On top of a small lamp's cap, this part holds the hook by which the lamp hangs.

- The cap's crown is 2.3 mm thick at the centre, with a 4.3 mm hole. Below, the hole is countersunk to 5.7 mm, and the surface round it is flat out to 20 mm diameter.
- There is 14 mm of free height under the crown. It is easily reached only before the cap is fitted.
- The hook is 4 mm rod bent into a loop, 11 mm inside. The loop is already closed to a 1.2 mm gap when it gets here, and must turn freely afterwards.
- A pull of 20 N, straight up, must leave no bend.
- It is never taken apart.
- 2,000 a year; no special tooling.

The hook's loop is already closed, so the eye has to open for it. A bent wire does that, and fixes itself too: its legs are parted to pass the loop, squeezed together, pushed through the crown and spread below like a split pin.

I use 2 mm C260 brass wire, soft enough to spread by hand tools. It can't slip through the loop's 1.2 mm gap. The ring is 5.4 mm inside, which leaves 1.4 mm of play round the 4 mm rod.

The legs stand 0.1 mm apart and are 4.1 mm wide together, so they fill the 4.3 mm hole and keep the eye upright. Below, each turns outward on a 2 mm radius, for which the countersink makes room, and ends in a 2 mm straight foot under the crown.

Each leg carries 10 N. If it bears only at the foot's end, 4 mm out, the stress is 10 x 4 / 0.785 = 51 MPa.

CAD program (CadQuery, mm):

```python
"""Eye."""

from math import asin, cos, degrees, radians, sin
import cadquery as cq

CROWN_T = 2.3
EYE_WIRE, EYE_R, EYE_BEND, EYE_RISE = 2, 3.7, 2, 4.5
EYE_LEG_AT, EYE_TAB = 1.05, 2  # two legs, spread under the crown
EYE_NECK = 90 - degrees(asin((EYE_LEG_AT + EYE_BEND) / (EYE_R + EYE_BEND)))
EYE_LEG = EYE_RISE + CROWN_T + EYE_WIRE / 2 - EYE_BEND - (EYE_R + EYE_BEND) * sin(radians(EYE_NECK))

neck_x, neck_z = EYE_R * cos(radians(EYE_NECK)), -EYE_R * sin(radians(EYE_NECK))
leg_top = -(EYE_R + EYE_BEND) * sin(radians(EYE_NECK))

start = (-EYE_LEG_AT - EYE_BEND - EYE_TAB, -EYE_RISE - CROWN_T - EYE_WIRE / 2)

path = (
    cq.Workplane("XZ")
    .moveTo(*start)
    .hLine(EYE_TAB)
    .tangentArcPoint((EYE_BEND, EYE_BEND))
    .vLine(EYE_LEG)
    .tangentArcPoint((-neck_x, neck_z), relative=False)
    .threePointArc((0, EYE_R), (neck_x, neck_z))
    .tangentArcPoint((EYE_LEG_AT, leg_top), relative=False)
    .vLine(-EYE_LEG)
    .tangentArcPoint((EYE_BEND, -EYE_BEND))
    .hLine(EYE_TAB)
    .wire()
)

result = cq.Workplane("YZ", origin=(start[0], 0, start[1])).circle(EYE_WIRE / 2).sweep(path)
```
